An outrunner motor's rotor needs an end cap that links its magnet ring to the shaft and seats the propeller. Heights in mm above the motor's mounting face.

- Shaft: 7.03 diameter where the cap sits, with a collar whose top is at 34.5. The propeller's hub, 22 across, stands at 41.
- Steel ring: 46.00 bore, 50 outside, top at 33. It must run true with the shaft.
- Fourteen magnets, each 19° of arc, are bonded inside the ring with their tops at 28.5. They need even spacing.
- Stator: the core is 42 in diameter and tops out at 28; its winding tops out at 31.5, within a 40 diameter.
- Torque 1.5 N m, up to 11,250 rpm.
- The motor is cooled by air drawn through it; keep the weight down.
- 8,000 pieces a year.

The ring runs true only if shaft bore and ring spigot share one axis, so both are turned in one chucking. I use 7075 aluminium for strength at low weight, then mill the openings and anodise.

The bore is 7.00 mm, a 0.03 mm press on the shaft. The spigot is 46.08 mm, a 0.08 mm press in the ring. Below the spigot, fourteen milled notches of 19.5° leave teeth that reach 2.5 mm between the magnets and space them without a jig.

Nine windows between radii of 10.5 and 22 mm let air through. The spokes between them are 2.2 mm wide. Each passes 1,500 / 9 = 167 N mm; even if all of that bent the spoke at the hub, where it is 5.3 mm deep, the stress would stay under 40 MPa.

The cap is 6.5 mm thick at the shaft, for a long press fit, and its spokes thin to 3.8 mm at their outer ends. A raised 19 mm face seats the propeller.

The part in CadQuery (millimetres):

```python
"""Bell cap."""

import math
import cadquery as cq

RING_PRESS = 0.08
BELL_D, RING_BORE, RING_Z, RING_H = 50, 46, 10, 23  # the ring's wall carries the magnets' flux at under 1.7 T
MAGNETS = 14
MAGNET_ARC = 19
SPIGOT_L, SPIGOT_BORE = 4.5, 44.3
CAP_Z = RING_Z + RING_H - SPIGOT_L
COMB_L, NOTCH_ARC = 2.5, MAGNET_ARC + 0.5  # the spigot's teeth reach between the magnets and space them
CAP_CEILING, CAP_RIM, CAP_CROWN, PROP_Z, SEAT_D = 34.5, 38, 40, 41, 19
SPOKES, SPOKE_W, WINDOW_R, WINDOW_CORNER = 9, 2.2, (10.5, 22), 1.6
CAP_BORE = 7


def turned(x, y, angle):
    a = math.radians(angle)
    return x * math.cos(a) - y * math.sin(a), x * math.sin(a) + y * math.cos(a)


def bell_window():
    """The opening between the first spoke, which lies along x, and the next."""
    apex = turned(SPOKE_W / 2 / math.sin(math.pi / SPOKES), 0, 180 / SPOKES)
    wedge = (
        cq.Workplane("XY")
        .center(*apex)
        .polyline([(0, 0), (BELL_D, 0), turned(BELL_D, 0, 360 / SPOKES)])
        .close()
        .extrude(PROP_Z)
    )
    return (
        cq.Workplane("XY")
        .circle(WINDOW_R[1])
        .circle(WINDOW_R[0])
        .extrude(PROP_Z)
        .intersect(wedge)
        .edges("|Z")
        .fillet(WINDOW_CORNER)
    )


bore, spigot, rim, tip, c = CAP_BORE / 2, (RING_BORE + RING_PRESS) / 2, BELL_D / 2, CAP_Z - COMB_L, 0.3
cap = (
    cq.Workplane("XZ")
    .polyline([(bore + c, CAP_CEILING), (SPIGOT_BORE / 2, CAP_CEILING), (SPIGOT_BORE / 2, tip), (spigot - c, tip), (spigot, tip + c),
               (spigot, CAP_Z + SPIGOT_L), (rim, CAP_Z + SPIGOT_L), (rim, CAP_RIM - 1), (rim - 1, CAP_RIM), (SEAT_D / 2, CAP_CROWN),
               (SEAT_D / 2, PROP_Z), (bore, PROP_Z), (bore, CAP_CEILING + c)])
    .close()
    .revolve(360, (0, 0, 0), (0, 1, 0))
)

window = bell_window()
for i in range(SPOKES):
    cap = cap.cut(window.rotate((0, 0, 0), (0, 0, 1), i * 360 / SPOKES))

notch = (
    cq.Workplane("XY", origin=(0, 0, tip))
    .polyline([turned(r, 0, side * NOTCH_ARC / 2) for r, side in ((WINDOW_R[0], -1), (rim, -1), (rim, 1), (WINDOW_R[0], 1))])
    .close()
    .extrude(COMB_L)
)
for i in range(MAGNETS):
    cap = cap.cut(notch.rotate((0, 0, 0), (0, 0, 1), i * 360 / MAGNETS))

result = cap
```
